Fixed foot of a floor-standing robot arm; 200 a year. Heights are from the floor, x forward from the vertical swivel axis.
- Floor: four M16 anchors, 312 mm square; two 10 mm dowels at x 168, ±122 across.
- Swivel reducer: 176 mm pilot, seat at 102; nine M12 from below, 132 mm circle, first at 20°. Its grease leaves at radius 74, 80° round, and must drain outside.
- Cable sleeve on the axis: 56 mm, flange face at 82, four M4 at 45° on a 69 mm circle.
- Rear connector plate: x −276, 284 × 136 mm, centred at 90; eight M5 at ±45 and ±133 across, ±59 up. Cables run from it to the sleeve; their tie takes an M5 from below at x −104, 28 left, 64 up. An earth lug in the box takes an M5 from the rear at x −190, 40 right, 110 up.
- Stop pin: 25 mm, x −200, gripped from 87 to 132, M8 cross thread at 100, facing rear; free above to bend 25 mm sideways; 11 kN at 187.
- Turning rim: from 180 up; its zero mark is at 90°.

Loads: 2.1 kN m tilt, 1.25 kN m swivel. Oily, dusty air.

A drum, a deck and a cable box in one hollow piece call for a sand casting, and weight does no harm at the floor, so I use cast iron. The drum wall is 10 to 11 mm and the box's roof 9, with 1.1° of draft and 2 mm of stock on most machined faces.

The deck is 20 mm thick under the reducer and 14 outside it. Five ribs tie it to the drum; the sixth place stays open for the cables. The underside is relieved by 7 mm, so only four 80 mm corner pads touch the floor and the foot can't rock on its middle. Tilt is worst over a corner, where it pulls one anchor with 2100 / 0.441 = 4.8 kN.

The pin sits in a reamed socket 45 mm deep, in a 56 mm boss. Above it a 27 by 76 mm slot gives it room to fold. Grease drops through an O-ringed port into a cross-drilled way, closed by a plug in the drum's side. The drum ends at 179, 1 mm under the rim.

CAD program (CadQuery, mm):

```python
"""Base."""

from math import asin, cos, degrees, radians, sin, sqrt, tan
import cadquery as cq

UP, DOWN, FORE, NEAR = (cq.Vector(*v) for v in ((0, 0, 1), (0, 0, -1), (1, 0, 0), (0, -1, 0)))
DRAFT = 1.1  # the walls of the sand castings lean by it
SLOPE = tan(radians(DRAFT))
STOCK = 2  # on cast faces that are machined
BLEND, SMALL_BLEND = 7, 3  # radii where two bodies of a casting meet, and at the foot of a wall or a boss
LEAD_IN = 0.5
RING_LEAD = (1, 30)  # width and angle of the lead-in that an O-ring passes
PITCH = {2: 0.4, 2.5: 0.45, 3: 0.5, 4: 0.7, 5: 0.8, 6: 1, 8: 1.25, 10: 1.5, 12: 1.75}
CORE = {2: 1.6, 2.5: 2.05, 3: 2.5, 4: 3.3, 5: 4.2, 6: 5, 8: 6.8, 10: 8.5, 12: 10.2}
CLEAR = {2: 2.4, 2.5: 2.9, 3: 3.4, 4: 4.5, 5: 5.5, 6: 6.6, 8: 9, 10: 11, 12: 13.5}
GROOVE_DEPTH = 1.6
PLUG_THREAD = 14
PLUG_PITCH = 1.5
PORT_D = 20  # seat of the O-ring round the grease port


def ring(r, count, first=0, centre=(0, 0)):
    return fan(r, [first + 360 * k / count for k in range(count)], centre)


def fan(r, angles, centre=(0, 0)):
    return [(centre[0] + r * cos(radians(a)), centre[1] + r * sin(radians(a))) for a in angles]


def grid(xs, ys):
    return [(x, y) for x in xs for y in ys]


def on_x(x, points):
    return [cq.Vector(x, y, z) for y, z in points]


def on_z(z, points):
    return [cq.Vector(x, y, z) for x, y in points]


J1_SEAT = 102
J1_CARRIER_D = 176
J1_CARRIER_SCREWS = ring(66, 9, 20)
SLEEVE_D = 56
SLEEVE_SCREWS = ring(34.5, 4, 45)
DRAIN_ANGLE, DRAIN_R, DRAIN_Z, DRAIN_PORT, DRAIN_WAY, DRAIN_BOSS, DRAIN_PLUG = 80, 74, 92, 8, 10.5, 22, 10  # the drain has a DIN 906 plug
DRAIN_AT, DRAIN_OUT = fan(DRAIN_R, [DRAIN_ANGLE]), cq.Vector(*fan(1, [DRAIN_ANGLE])[0], 0)
FOOT, FOOT_CORNER, FOOT_UNDER, FOOT_TOP, FOOT_PAD, ANCHOR = 372, 22, 7, 25, 80, 156
DRUM_R, DRUM_TOP, DRUM_WALL, BASE_PARTING = 180, 179, 11, 15
BOX_REAR, BOX_FRONT, BOX_HALF, BOX_NECK, BOX_TOP, BOX_WALL = -276, -210, 150, 115, 165, 9
DECK_UNDER, DECK_BOSS_R, DECK_RIM = 82, 84, 4
PANEL_Z = 90
PANEL_OPENING = (248, 100)
PANEL_SCREWS = grid((-133, -45, 45, 133), (-59, 59))
EARTH_BOSS = cq.Vector(-190, -40, 110)
TRUNK_Z = 46
TIE_AT = (-104, 28)
TIE_LOOP = (-21.5, 13.5, 16)
TIE_STRAP = (7.6, 1.8)
TIE_Z = TRUNK_Z + TIE_LOOP[2] + TIE_STRAP[1]
STOP_X = -200
STOP_D = 25
STOP_FOOT = 87
STOP_GRIP = 45
STOP_SLOT = (27, 76)
STOP_BOSS = 56
STOP_WALL = 9.5
STOP_SCREW_Z = 100
STOP_SCREW_X = STOP_X - STOP_BOSS / 2 + 1
MARK_D, MARK = 3, 3  # the two marks of an axis face each other across its seam at zero
DRAIN_MOUTH_R = DRUM_R - SLOPE * (DRAIN_Z - FOOT_TOP)
DRAIN_MOUTH = DRAIN_OUT * DRAIN_MOUTH_R + UP * DRAIN_Z
# mouth, direction, diameter, depth, and the width and angle of the lead-in
BASE_SEATS = {
    "carrier pilot": (cq.Vector(0, 0, J1_SEAT + DECK_RIM), DOWN, J1_CARRIER_D, DECK_RIM),
    "sleeve bore": (cq.Vector(0, 0, DECK_UNDER), UP, SLEEVE_D, J1_SEAT - DECK_UNDER, *RING_LEAD)}
# mouths, the drill's direction, diameter, depth, kind and pitch
BASE_HOLES = {
    "drains": (on_z(J1_SEAT, ring(140, 4, 45)), DOWN, 8, 18),
    "anchor seats": (on_z(FOOT_TOP, grid((-ANCHOR, ANCHOR), (-ANCHOR, ANCHOR))), DOWN, 32, 2, "flat"),
    "anchors": (on_z(FOOT_TOP, grid((-ANCHOR, ANCHOR), (-ANCHOR, ANCHOR))), DOWN, 18, FOOT_TOP),  # for M16
    "floor dowels": (on_z(0, [(ANCHOR + 12, y) for y in (34 - ANCHOR, ANCHOR - 34)]), UP, 10, 14, "ream"),
    "carrier screws": (on_z(DECK_UNDER, J1_CARRIER_SCREWS), UP, CLEAR[12], J1_SEAT - DECK_UNDER),
    "sleeve screws": (on_z(DECK_UNDER, SLEEVE_SCREWS), UP, 4, 11, "tap"),
    "port ring": (on_z(J1_SEAT, DRAIN_AT), DOWN, PORT_D, GROOVE_DEPTH, "flat"),
    "grease port": (on_z(J1_SEAT - GROOVE_DEPTH, DRAIN_AT), DOWN, DRAIN_PORT, J1_SEAT - GROOVE_DEPTH - DRAIN_Z + 2),
    "grease drain": ([DRAIN_MOUTH], DRAIN_OUT * -1, PLUG_THREAD, DRAIN_PLUG + 3, "tap", PLUG_PITCH),
    "drain way": ([DRAIN_MOUTH], DRAIN_OUT * -1, DRAIN_WAY, DRAIN_MOUTH_R - DRAIN_R + DRAIN_PORT),
    "stop socket": ([cq.Vector(STOP_X, 0, STOP_FOOT + STOP_GRIP)], DOWN, STOP_D, STOP_GRIP + 1, "ream"),
    "stop screw seat": ([cq.Vector(STOP_SCREW_X - 1, 0, STOP_SCREW_Z)], FORE, 16, 1, "flat"),
    "stop screw": ([cq.Vector(STOP_SCREW_X, 0, STOP_SCREW_Z)], FORE, CLEAR[8], STOP_BOSS / 2 - STOP_D / 2 + 1),
    "zero mark": ([cq.Vector(0, DRUM_R - SLOPE * (DRUM_TOP - 6 - FOOT_TOP), DRUM_TOP - 6)], NEAR, MARK_D, MARK),
    "tie screw": (on_z(TIE_Z, [TIE_AT]), UP, 5, 11, "tap"),
    "earth screw": ([EARTH_BOSS], FORE, 5, 11, "tap"),
    "plate screws": (on_x(BOX_REAR, [(y, PANEL_Z + z) for y, z in PANEL_SCREWS]), FORE, 5, 12, "tap")}


def block(x0, x1, y0, y1, z0, z1):
    return cq.Workplane("XY").box(x1 - x0, y1 - y0, z1 - z0, centered=False).translate((x0, y0, z0))


def blend(corner_plane, a, b, r=BLEND):
    """The hollow round in a corner; a and b: the directions of its two walls, in degrees. It runs a little into both."""
    half, middle = radians(abs(a - b) / 2), (a + b) / 2
    corner = fan(0.1, [middle + 180])[0]
    start, end = fan(r / tan(half), (a, b), corner)
    return (
        corner_plane.moveTo(*fan(min(r, BLEND), [middle + 180], corner)[0])
        .lineTo(*start)
        .threePointArc(fan(r / sin(half) - r, [middle], corner)[0], end)
        .close()
    )


def rods(d, places, way, length):
    return cq.Compound.makeCompound([cq.Solid.makeCylinder(d / 2, length, cq.Vector(p), way) for p in places])


def drill(body, at, way, d, depth, kind="drill", pitch=0):
    """Cuts a hole pattern. A blind tapped hole is drilled two pitches deeper than its thread."""
    rise = 0.5
    body = body.cut(rods(d, [p - way * rise for p in at], way, depth + rise))
    if kind == "tap":
        core = d - pitch if pitch else CORE[d]
        body = body.cut(rods(core, at, way, depth + 2 * (pitch or PITCH[d])))
    return body


def bore(body, at, way, d, depth, lead=LEAD_IN, angle=45):
    """Cuts a machined bore on the main axis with a lead-in at its mouth; angle: of the lead-in to the axis."""
    r = d / 2
    profile = [(0, 0), (r + lead, 0), (r, lead / tan(radians(angle))), (r, depth), (0, depth)]
    points = [(x, at.z + way.z * h) for x, h in profile]
    return body.cut(cq.Workplane("XZ").polyline(points).close().revolve(360, (0, 0, 0), (0, 1, 0)))


def stop_slot(start, end, wall=0):
    """The room that the stop pin bends in."""
    return (
        cq.Workplane("XY", origin=(STOP_X, 0, start))
        .rect(STOP_SLOT[0] + 2 * wall, STOP_SLOT[1] + 2 * wall)
        .extrude(end - start)
        .edges("|Z")
        .fillet(10.5 + wall)
    )


# The outside as cast; the rear face and the rim carry their stock
rear_end = BOX_REAR - 2 * STOCK - 1
skin = (
    cq.Workplane("XY", origin=(0, 0, BASE_PARTING))
    .moveTo(-120, -BOX_NECK)
    .lineTo(-120, BOX_NECK)
    .lineTo(BOX_FRONT + 5, BOX_NECK)
    .tangentArcPoint((-5, 5))
    .lineTo(BOX_FRONT, BOX_HALF - 8)
    .tangentArcPoint((-8, 8))
    .lineTo(rear_end, BOX_HALF)
    .lineTo(rear_end, -BOX_HALF)
    .lineTo(BOX_FRONT - 8, -BOX_HALF)
    .tangentArcPoint((8, 8))
    .lineTo(BOX_FRONT, -BOX_NECK - 5)
    .tangentArcPoint((5, 5))
    .close()
    .extrude(BOX_TOP - BASE_PARTING, taper=DRAFT)
    .faces(">Z")
    .edges()
    .filter(lambda e: rear_end + 4 < e.Center().x < -130)
    .fillet(4)
)

plan = cq.Sketch().rect(FOOT, FOOT).vertices().fillet(FOOT_CORNER)
foot_below = (
    cq.Workplane("XY")
    .placeSketch(plan)
    .extrude(BASE_PARTING, taper=DRAFT)
    .mirror("XY")
    .translate((0, 0, BASE_PARTING))
)
span = FOOT / 2 - FOOT_PAD
foot = (
    cq.Workplane("XY", origin=(0, 0, BASE_PARTING))
    .placeSketch(plan)
    .extrude(FOOT_TOP - BASE_PARTING, taper=DRAFT)
    .union(foot_below)
    .faces(">Z")
    .edges()
    .fillet(3)
    .cut(block(-span, span, -FOOT, FOOT, -1, FOOT_UNDER))
    .cut(block(-FOOT, FOOT, -span, span, -1, FOOT_UNDER))
)

top = DRUM_TOP + STOCK
drum = (
    cq.Workplane("XZ")
    .moveTo(0, FOOT_TOP - 1)
    .lineTo(DRUM_R + 2.5, FOOT_TOP - 1)
    .lineTo(DRUM_R + 2.5, FOOT_TOP)
    .threePointArc((DRUM_R + 0.7, FOOT_TOP + 0.8), (DRUM_R, FOOT_TOP + 2.5))
    .lineTo(DRUM_R - SLOPE * (top - FOOT_TOP), top)
    .lineTo(0, top)
    .close()
    .revolve(360, (0, 0, 0), (0, 1, 0))
)
skin = (
    skin.union(foot)
    .union(block(BOX_FRONT - 8, -FOOT / 2 + 8, 2 - BOX_HALF, BOX_HALF - 2, BASE_PARTING, FOOT_TOP))
    .union(drum)
)

height, meet = BOX_TOP - 4 - BASE_PARTING, degrees(asin(BOX_NECK / DRUM_R))
low, high = (
    cq.Vector(
        -sqrt((DRUM_R - SLOPE * (rise + BASE_PARTING - FOOT_TOP)) ** 2 - (BOX_NECK - SLOPE * rise) ** 2),
        BOX_NECK - SLOPE * rise,
        BASE_PARTING + rise,
    )
    for rise in (0, height)
)
wedge_outline = blend(cq.Workplane("XY", origin=low.toTuple()), 180, 89 - meet).val()
wedge = cq.Workplane(obj=cq.Solid.extrudeLinear(wedge_outline, [], high - low))
side = BOX_NECK - SLOPE * (FOOT_TOP - BASE_PARTING)
skirting = blend(cq.Workplane("YZ", origin=(BOX_FRONT - 2, side, FOOT_TOP)), 0, 88, SMALL_BLEND).extrude(-130 - (BOX_FRONT - 2))
for body in (wedge, skirting):
    skin = skin.union(body).union(body.mirror("XZ"))

# The hollow of the base: over and under the deck, and the rear box
inner, under, over = DRUM_R - DRUM_WALL, DECK_UNDER - STOCK, J1_SEAT + STOCK
pilot, hole = J1_CARRIER_D / 2, SLEEVE_D / 2 - STOCK
room = (
    cq.Workplane("XZ")
    .polyline([
        (0, -10), (inner, -10), (inner, under + 6), (DECK_BOSS_R + 6, under + 6), (DECK_BOSS_R, under), (hole, under), (hole, over), (pilot - STOCK, over),
        (pilot - STOCK, over + DECK_RIM), (pilot + 10, over + DECK_RIM), (pilot + 18, J1_SEAT - 2), (inner - 1, J1_SEAT - 2), (inner - 3, DRUM_TOP + 20), (0, DRUM_TOP + 20)])
    .close()
    .revolve(360, (0, 0, 0), (0, 1, 0))
    .edges()
    .filter(lambda e: e.geomType() == "CIRCLE" and e.radius() > inner - 2 and e.Center().z > 0)
    .fillet(8)
)
rib = (
    cq.Workplane("XZ")
    .polyline([(DECK_BOSS_R + 4, under + 8), (DECK_BOSS_R + 10, under - 6), (inner + 2, FOOT_TOP), (inner + 2, under + 8)])
    .close()
    .extrude(5, both=True)
)
for a in (0, 60, 120, 240, 300):
    room = room.cut(rib.rotate((0, 0, 0), (0, 0, 1), a))

floor, ceiling, half = BASE_PARTING + BOX_WALL, BOX_TOP - BOX_WALL, BOX_NECK - BOX_WALL - 2
rear = (
    block(BOX_REAR + 16, BOX_FRONT - BOX_WALL - 2, -BOX_HALF + BOX_WALL + 2, BOX_HALF - BOX_WALL - 2, floor, ceiling)
    .edges("|Z")
    .fillet(6)
)
neck = (
    block(BOX_FRONT - 20, -130, -half, half, floor, ceiling)
    .edges("|X")
    .fillet(6)
    .cut(rods(2 * DRUM_R - 2, [(0, 0, under - 6)], UP, 100))
)
mouth = (
    block(BOX_REAR - 30, BOX_REAR + 20, -PANEL_OPENING[0] / 2, PANEL_OPENING[0] / 2, PANEL_Z - PANEL_OPENING[1] / 2, PANEL_Z + PANEL_OPENING[1] / 2)
    .edges("|X")
    .fillet(8)
)
stop_boss = (
    cq.Workplane("XY", origin=(STOP_X, 0, STOP_FOOT - 11))
    .rect(STOP_BOSS, STOP_BOSS)
    .extrude(BOX_TOP - (STOP_FOOT - 11))
    .edges("|Z")
    .fillet(18)
)
room = (
    room.union(rear)
    .union(neck)
    .union(mouth)
    .cut(stop_slot(STOP_FOOT + STOP_GRIP - STOP_WALL, BOX_TOP, STOP_WALL))
    .cut(stop_boss)
    .cut(rods(16, [EARTH_BOSS], FORE, 20))
    .cut(rods(14, on_z(TIE_Z, [TIE_AT]), UP, 28))
    .cut(rods(DRAIN_BOSS, [DRAIN_MOUTH], DRAIN_OUT * -1, DRAIN_MOUTH_R - DECK_BOSS_R))
)

part = (
    skin.cut(room)
    .cut(rods(2 * DRUM_R + 4, [(0, 0, DRUM_TOP)], UP, 10))
    .cut(rods(2 * DECK_BOSS_R + 12, [(0, 0, DECK_UNDER)], DOWN, STOCK + 1))
    .cut(rods(J1_CARRIER_D + 40, [(0, 0, J1_SEAT + DECK_RIM)], UP, 10))
    .cut(block(BOX_REAR - 10, BOX_REAR, -FOOT, FOOT, 0, DRUM_TOP))
    .cut(stop_slot(STOP_FOOT + STOP_GRIP, DRUM_TOP))
)
for seat in BASE_SEATS.values():
    part = bore(part, *seat)
for holes in BASE_HOLES.values():
    part = drill(part, *holes)

result = part
```
